- Carries a horizontal wafer spindle on a tool wall. Datum: front face and spindle axis; 0° is horizontal, to the right as seen from behind, 90° up.
- Wall: four M10 bolts at 130 × 110 mm.
- Front neighbour: seal housing, 85 mm flange, 59.96 mm spigot 6 mm long; four M3 screws on a 75 mm circle from 45°, reaching 5 mm in; 64 × 2 O-ring inside them.
- Rear neighbours, seated 24 mm behind the datum: bearing cartridge with 85.96 mm pilot 4 mm long, six M5 on 96 mm from 0°, 4 mm dowel at 90°; barrel, 140 mm, six M4 on 114 mm from 0°, dowel at 330° on 131 mm. Screws reach 8 mm in.
- A fixed 85 mm bearing retainer, with its screw heads, occupies 10.7 to 19.7 mm.
- Seal leakage must drain down; air enters by the barrel's notch at 165°.
- Knock: 300 N sideways, 144 mm ahead.
- Wet front. 150 a year.

The knock gives 300 × 0.144 = 43 N m, or about 200 N on each of two bolts 110 mm from the other pair. Stiffness and screw depth matter more than strength, so 6061-T6 milled from plate and anodised serves.

The outline is 160 × 141 mm, with about 15 mm from bolt centre to edge. A 10 mm web carries the seal housing in a 60 mm bore. Behind it, an 86 mm recess centres the cartridge and leaves 0.5 mm round the retainer.

An 8 mm drain leaves the recess straight down, from its lowest point. A channel 6 mm wide and 12 mm deep runs at 165° to the barrel's notch. It is deeper than the 4 mm pilot, so air passes ahead of the cartridge.

The M3 holes are blind and end 2 mm short of the recess. With the O-ring groove inside them, they lead no water into the housing.

The model, in CadQuery:

```python
"""Plate, lying on its front face: z = 0 is that face, z runs to the rear along the spindle's axis, x points to 0 degrees and y up."""

import math
import cadquery as cq

LEAD_IN = 0.5
PITCH = {3: 0.5, 4: 0.7, 5: 0.8, 12: 1.5, 14: 2, 40: 1.5}
CLEARANCE = {3: 3.4, 4: 4.5, 5: 5.5, 10: 11}
DRILL_POINT = 140
DOWEL_SET = 7
DOWEL_PRESS_D = 3.97
DOWEL_DRILL = 3.8
REAMER_ROOM = 1
PLATE_W, PLATE_H, PLATE_T, PLATE_CORNER, PLATE_EDGE = 160, 141, 24, 16, 1
MOUNT_X, MOUNT_Y = 130, 110  # four M10 bolts into the tool
WEB_T, WEB_BORE, RECESS_D = 10, 60, 86  # H7 seats of the seal housing's spigot (BOSS_... below is that housing) and the cartridge's pilot
FACE_GROOVE_ID = 63.6
FACE_GROOVE_OD = 69
DRAIN_D, X_DRAIN = 8, 15  # straight down from the lowest point of the recess behind the seal
VENT_W, VENT_DEPTH, VENT_END = 6, 12, 66  # channel that airs the recess from the barrel's notch
NICK_X, NICK_W, NICK_DEPTH = 40, 6, 2  # nick in the top edge of the wet face
THICK_GROOVE_DEPTH = 1.5
BOSS_PCD = 75
BOSS_SCREWS = 4
BOSS_ANGLE = 45
BOSS_TAP = 6
FLANGE_PCD = 96
FLANGE_SCREWS = 6
FLANGE_TAP = 12
FLANGE_DOWEL_ANGLE = 90
NOTCH_ANGLE = 165
FOOT_PCD = 114
BARREL_SCREWS = 6
BARREL_TAP = 12
RIM_PCD = 131
FOOT_DOWEL_ANGLE = 330


def polar(radius, angle):
    return radius * math.cos(math.radians(angle)), radius * math.sin(math.radians(angle))


def bolt_circle(pcd, count, start=0):
    return [polar(pcd / 2, start + 360 * k / count) for k in range(count)]


def turned(profile):
    """A solid of revolution about z, from its half section as (diameter, z)."""
    return cq.Workplane("XZ").polyline([(d / 2, z) for d, z in profile]).close().revolve(360, (0, 0), (0, 1))


def drilled(d, depth, drill_d, drill_depth):
    """A blind hole down from z = 0, with a deeper drilled core and the drill's point."""
    tip = drill_depth + drill_d / 2 / math.tan(math.radians(DRILL_POINT / 2))
    return turned([(0, 0), (d, 0), (d, -depth), (drill_d, -depth), (drill_d, -drill_depth), (0, -tip)]).val()


def tapped(size, depth):
    """A blind tapped hole down from z = 0, drilled three pitches deeper than its thread."""
    return drilled(size, depth, size - PITCH[size], depth + 3 * PITCH[size])


def reamed(d, depth):
    """A blind dowel hole down from z = 0, with room under the reamer."""
    return drilled(d, depth, DOWEL_DRILL, depth + REAMER_ROOM)


BOSS_HOLES = bolt_circle(BOSS_PCD, BOSS_SCREWS, BOSS_ANGLE)
FLANGE_HOLES = bolt_circle(FLANGE_PCD, FLANGE_SCREWS)
FOOT_HOLES = bolt_circle(FOOT_PCD, BARREL_SCREWS)
FLANGE_DOWEL, FOOT_DOWEL = polar(FLANGE_PCD / 2, FLANGE_DOWEL_ANGLE), polar(RIM_PCD / 2, FOOT_DOWEL_ANGLE)
DOWEL_DEPTH = DOWEL_SET + 0.5
PLATE_BORE = [(WEB_BORE + 2 * LEAD_IN, 0), (WEB_BORE, LEAD_IN), (WEB_BORE, WEB_T),
              (RECESS_D, WEB_T), (RECESS_D, PLATE_T - LEAD_IN), (RECESS_D + 2 * LEAD_IN, PLATE_T)]

underside = cq.Workplane(cq.Plane(origin=(0, 0, 0), xDir=(1, 0, 0), normal=(0, 0, -1)))
topside = cq.Workplane("XY", origin=(0, 0, PLATE_T))

plate = (
    cq.Workplane("XY")
    .box(PLATE_W, PLATE_H, PLATE_T, centered=(True, True, False))
    .edges("|Z").fillet(PLATE_CORNER)
    .faces("|Z").edges().chamfer(PLATE_EDGE)
    .faces(">Z").workplane(origin=(0, 0, PLATE_T))
    .rarray(MOUNT_X, MOUNT_Y, 2, 2).hole(CLEARANCE[10])
)
plate = plate.cut(turned([(0, 0)] + PLATE_BORE + [(0, PLATE_T)]))

# all threads are blind, so that the wet face stays closed
plate = plate.cut(underside.pushPoints(BOSS_HOLES).eachpoint(tapped(3, BOSS_TAP), True))
plate = plate.cut(topside.pushPoints(FLANGE_HOLES).eachpoint(tapped(5, FLANGE_TAP), True))
plate = plate.cut(topside.pushPoints(FOOT_HOLES).eachpoint(tapped(4, BARREL_TAP), True))
plate = plate.cut(topside.pushPoints([FLANGE_DOWEL, FOOT_DOWEL]).eachpoint(reamed(DOWEL_PRESS_D, DOWEL_DEPTH), True))

drain = cq.Workplane("XZ", origin=(0, 0, X_DRAIN)).circle(DRAIN_D / 2).extrude(PLATE_H)
vent = (  # vent channel
    cq.Workplane("XY", origin=(0, 0, PLATE_T))
    .pushPoints([polar(VENT_END / 2, NOTCH_ANGLE)])
    .slot2D(VENT_END + VENT_W, VENT_W, NOTCH_ANGLE)
    .extrude(-VENT_DEPTH)
)
groove = cq.Workplane("XY").circle(FACE_GROOVE_OD / 2).circle(FACE_GROOVE_ID / 2).extrude(THICK_GROOVE_DEPTH)
nick = cq.Workplane("XY").moveTo(NICK_X, PLATE_H / 2).circle(NICK_W / 2).extrude(NICK_DEPTH)

result = plate.cut(drain).cut(vent).cut(groove).cut(nick)
```
